- Insulating shell of an outdoor 400 A, 1,000 V cable connector; carries all other pieces.
- Datum: front face centre; Z back, Y up, angles from X, seen from behind.
- Mating half: face Ø43.5; O-ring nose in Ø34 to Z14; slots for 5.5 mm keys to radius 15, Z14–26, at 150° and 340°; turns behind them to Z46.5. Its 3 mm lock pin enters 4 mm at Y19.4.
- Contact, from behind: Ø25.4, Z50–112; Ø19.5 ahead, with Ø4 × 24 cross pin at 107°. Screws reach radius 19.2, Z82–107. Shoulder Z50 and Ø6.4 pin (Z64, 107°) each take 1,000 N.
- Thumb slider: 15 wide, Z5–32.5, moves 5 forward on Ø1.5 × 24 pins at X±5.7, Y20.6; rear stop Z21; spring seat Z14.5. Its 2.7 mm square finger at Y19.4 pushes the lock pin out through the front face.
- Rubber grip: Ø46, Z75–125, 5 N·m.
- Gland: M40 × 1.5, 14 deep; seals on rear face, Z125.
- 20,000 yearly.

The shell must insulate, seal and locate everything, so I make it one tube without a seam, injection moulded in flame-retardant PA6 with 30% glass. Main walls are about 4 to 5 mm.

A 3 mm floor at Z47.5 has a Ø22 lip that stops the contact's shoulder. Two notches let the cross pin through, and only with the Ø6.3 cotter holes in line. Behind the floor, a ribbed sleeve of 2.5 mm wall holds the barrel without a thick lump.

The keys are moulded as ribs down to the floor, slotted 1.6 mm against sink, and cut free by turning a Ø33.6 recess. The M40 thread is also cut, and its Ø38.6 core runs on to Z80 to clear the screws.

On top, a pocket 15.5 mm wide holds the slider. Its front wall at Z4 and two bearers at Z21 are the stops, and both hold the guide pins. A post takes the spring.

A shoulder at Z75 stops the grip, and four ribs 1.25 mm high stop it turning.

The part in CadQuery (millimetres):

```python
"""Housing."""

from math import hypot, radians, tan
import cadquery as cq

DRAFT = 1  # degrees, on short faces
CORE_DRAFT = 0.6  # degrees, on long cores
PLAY = 0.25  # beside moulded faces that slide
HOUSING_L = 125
NOSE_D, NOSE_BORE = 43.5, 34  # mates with the nose and O-ring of a single-pole 400 A drain connector
COLLAR_D, COLLAR_FRONT, COLLAR_BACK = 48.5, 28, 32.5
STEP_D, STEP_Z, STEP_L = 48.5, 72.5, 2.5  # the shoulder that stops the grip
TAIL_D = 46  # under the grip
RIBS, RIB_W, RIB_H, RIB_END = 4, 3.6, 1.25, 110  # key the grip
GUIDE_W, GUIDE_FOOT, GUIDE_LEAN = 22, 18, 10  # width at the height of its foot; lean of its flanks
POCKET_W, POCKET_FLOOR, POCKET_FRONT, POCKET_BACK = 15.5, 18.5, 4, 31.2
TRACK_Y = 22.1  # the pad's tail rides over this flat
POST_W, POST_Z, POST_L, POST_RAMP = 2, 12.5, 2, 0.7  # spring seat; its ramp takes the spring over from the slider
BEARER_X, BEARER_W, BEARER_Z, BEARER_L = 6, 5, 21, 4  # hold the guide pins' ends and stop the slider
LOCK_W, LOCK_Y = 3.2, 19.4  # square hole for the drain's lock pin
WEB_Z, WEB_T = 47.5, 3  # floor of the nose bore, open only for the contact
STOP_BORE = 22  # a lip in that floor stops the contact's barrel where the cotter holes meet
SEAT_D, SEAT_END, SEAT_T = 25.6, 70, 2.5  # sleeve round the contact
TIE_PITCH = 11  # ribs from that sleeve to the wall, beside the cotter pin
NECK_BORE, CHAMBER_D = 35.5, 37.5  # as moulded, behind the web and under the grip
KEY_ANGLES, KEY_W, KEY_TOP, KEY_FRONT, KEY_BACK = (150, 340), 5.5, 15, 14, 26  # neutral keying, from +X
KEY_SLOT = 1.6  # cores each key out along its middle, against sink
RECESS_D, RECESS_END = 33.6, WEB_Z - 1  # behind the keys, where the drain turns
COTTER_Z, COTTER_LEAN = 64, 17
COTTER_SEAT = 6.3  # reamed tight on the pin, to seal
ENTRY_D = 40
ENTRY_CORE = 38.6
ENTRY_DEPTH, CORE_DEPTH = 19, 45  # the thread's core is bored on past the set screws
ROD_D = 1.5
ROD_X = 5.7
ROD_Y = 20.6
SPRING_Z = POST_Z + POST_L
BARREL_Z = 50
BAYONET_D = 4
BAYONET_L = 24


def drafted(length, angle=CORE_DRAFT):
    return length * tan(radians(angle))


def off_axis(edge):
    middle = edge.positionAt(0.5)
    return hypot(middle.x, middle.y)


def profile(*corners):
    """Half section through the axis, from corners (radius, z); a third number rounds that corner."""
    points = [corner[:2] for corner in corners]
    face = cq.Sketch().polygon(points + points[:1])
    for r, z, *rounding in corners:
        if rounding:
            face.reset().vertices(cq.selectors.NearestToPointSelector((r, z, 0))).fillet(rounding[0])
    return face.reset()


def plan(y, z0, z1, x=0):
    """A workplane at height y that faces up, centred between z0 and z1."""
    return cq.Workplane(cq.Plane((x, y, (z0 + z1) / 2), (1, 0, 0), (0, 1, 0)))


def flare(section, width, height, length, angle):
    """A block on a rectangle that widens along its length, or narrows if the angle is negative."""
    growth = 2 * drafted(abs(length), angle)
    return (
        section.rect(width, height)
        .workplane(offset=length)
        .rect(width + growth, height + growth)
        .loft()
    )


machined = True

nose, collar, step, tail = NOSE_D / 2, COLLAR_D / 2, STEP_D / 2, TAIL_D / 2
bore, seat, neck, chamber = NOSE_BORE / 2, SEAT_D / 2, NECK_BORE / 2, CHAMBER_D / 2
web_back, step_back = WEB_Z + WEB_T, STEP_Z + STEP_L
axis = (0, 0, 0), (0, 0, 1)

housing = cq.Workplane("XZ").placeSketch(profile(
    (bore, 0), (nose, 0), (nose, COLLAR_FRONT), (collar, COLLAR_FRONT), (collar, COLLAR_BACK, 1.5),
    (nose, COLLAR_BACK), (nose, STEP_Z, 1.5), (step, STEP_Z, 0.5), (step, step_back), (tail, step_back),
    (tail, HOUSING_L), (chamber + drafted(HOUSING_L - step_back - 2), HOUSING_L), (chamber, step_back + 2),
    (neck + drafted(STEP_Z - web_back), STEP_Z), (neck, web_back, 0.8), (seat + SEAT_T, web_back, 0.8),
    (seat + SEAT_T - drafted(SEAT_END - web_back), SEAT_END), (seat + 0.8, SEAT_END),
    (seat + drafted(SEAT_END - BARREL_Z), SEAT_END - 1), (seat, BARREL_Z), (STOP_BORE / 2, BARREL_Z), (STOP_BORE / 2, WEB_Z),
    (bore - drafted(WEB_Z), WEB_Z, 1))).revolve(360, (0, 0, 0), (0, 1, 0))

# slider guide, blended into the collar
guide_top = GUIDE_W / 2 - drafted(8, GUIDE_LEAN)
guide = (
    cq.Workplane()
    .polyline([(-GUIDE_W / 2, GUIDE_FOOT), (GUIDE_W / 2, GUIDE_FOOT), (guide_top, GUIDE_FOOT + 8), (-guide_top, GUIDE_FOOT + 8)])
    .close()
    .extrude(COLLAR_FRONT)
    .intersect(cq.Workplane().circle(collar).extrude(COLLAR_FRONT))
)
housing = housing.union(guide)
housing = (
    housing.edges()
    .filter(lambda e: e.geomType() == "LINE" and abs(e.positionAt(0.5).z - COLLAR_FRONT) < 0.1)
    .fillet(2)
)
housing = (
    housing.edges()
    .filter(lambda e: 0.1 <= e.positionAt(0.5).z <= COLLAR_FRONT + 0.1 and off_axis(e) > collar - 0.01)
    .fillet(1.2)
)
housing = (
    housing.edges()
    .filter(lambda e: abs(e.positionAt(0.5).z) < 0.001 and off_axis(e) > nose - 0.01)
    .fillet(0.7)
)

# ribs that key the grip to the housing
rib_top = RIB_W / 2 - drafted(2 * RIB_H, 15)
rib = (
    cq.Workplane(origin=(0, 0, step_back))
    .polyline([(tail - RIB_H, -RIB_W / 2), (tail + RIB_H, -rib_top), (tail + RIB_H, rib_top), (tail - RIB_H, RIB_W / 2)])
    .close()
    .extrude(RIB_END - step_back)
)
for i in range(RIBS):
    housing = housing.union(rib.rotate(*axis, i * 360 / RIBS))

# ties of the contact's seat
ties = (
    cq.Workplane(origin=(0, 0, web_back))
    .rarray(TIE_PITCH, 2 * (neck - 2), 2, 2)
    .rect(SEAT_T, 5)
    .extrude(SEAT_END - 1 - web_back, taper=CORE_DRAFT)
)
housing = housing.union(ties.rotate(*axis, COTTER_LEAN))

# bayonet keys
key_h, key_w = bore + 0.4 - KEY_TOP, (KEY_W - KEY_SLOT) / 2
for angle in KEY_ANGLES:
    for y in (-(KEY_SLOT + key_w) / 2, (KEY_SLOT + key_w) / 2):
        centre = (KEY_TOP + key_h / 2, y, KEY_BACK)
        key = flare(cq.Workplane(origin=centre), key_h, key_w, KEY_FRONT - KEY_BACK, -DRAFT)
        root = flare(cq.Workplane(origin=centre), key_h, key_w, WEB_Z - KEY_BACK, CORE_DRAFT)  # moulded as ribs down to the floor
        housing = housing.union(key.rotate(*axis, angle)).union(root.rotate(*axis, angle))

# the bayonet pin passes the lip only with the cotter holes in line
passage = (
    cq.Workplane(origin=(0, 0, WEB_Z))
    .rect(BAYONET_D + 2 * PLAY, BAYONET_L + 4 * PLAY)
    .extrude(BARREL_Z - WEB_Z)
)
housing = housing.cut(passage.rotate(*axis, COTTER_LEAN))

# slider pocket with its track, spring post and bearers; lock hole with its channel
low = TRACK_Y - POCKET_FLOOR
pocket = flare(plan(POCKET_FLOOR, POCKET_FRONT, POCKET_BACK), POCKET_W, POCKET_BACK - POCKET_FRONT, 8, DRAFT)
track = flare(
    plan(TRACK_Y, POCKET_BACK - 1, COLLAR_BACK + 1),
    POCKET_W + 2 * drafted(low, DRAFT), COLLAR_BACK + 1 - (POCKET_BACK - 1), 4, DRAFT)
housing = housing.cut(pocket).cut(track)
post = (
    plan(POCKET_FLOOR, POST_Z, SPRING_Z)
    .rect(POST_W, POST_L)
    .extrude(low, taper=DRAFT)
    .faces(">Y")
    .edges(">Z")
    .chamfer(POST_RAMP)
)
housing = housing.union(post)
for x in (-BEARER_X, BEARER_X):
    bearer = plan(POCKET_FLOOR, BEARER_Z, BEARER_Z + BEARER_L, x).rect(BEARER_W, BEARER_L).extrude(low, taper=CORE_DRAFT)
    housing = housing.union(bearer)
channel = (
    plan(LOCK_Y - LOCK_W / 2, POCKET_FRONT, POST_Z - PLAY)
    .rect(LOCK_W, POST_Z - PLAY - POCKET_FRONT)
    .extrude(1)
)
lock_hole = flare(cq.Workplane(origin=(0, LOCK_Y, POCKET_FRONT)), LOCK_W, LOCK_W, -POCKET_FRONT, CORE_DRAFT)
rods = (
    cq.Workplane()
    .pushPoints([(-ROD_X, ROD_Y), (ROD_X, ROD_Y)])
    .circle(ROD_D / 2)
    .extrude(BEARER_Z + BEARER_L)
)
housing = housing.cut(channel).cut(lock_hole).cut(rods)

if machined:  # the moulds have no slanted, collapsing or unscrewing cores, so cotter hole, recess and thread are cut
    cotter = cq.Workplane("XZ", origin=(0, COLLAR_D / 2, COTTER_Z)).circle(COTTER_SEAT / 2).extrude(COLLAR_D)
    recess = cq.Workplane(origin=(0, 0, KEY_BACK)).circle(RECESS_D / 2).extrude(RECESS_END - KEY_BACK)
    floor, end = HOUSING_L - CORE_DEPTH, HOUSING_L - ENTRY_DEPTH
    core = cq.Workplane(origin=(0, 0, floor)).circle(ENTRY_CORE / 2).extrude(CORE_DEPTH)
    entry = cq.Workplane(origin=(0, 0, end)).circle(ENTRY_D / 2).extrude(ENTRY_DEPTH)
    housing = housing.cut(cotter.rotate(*axis, COTTER_LEAN)).cut(recess).cut(core).cut(entry)

result = housing
```
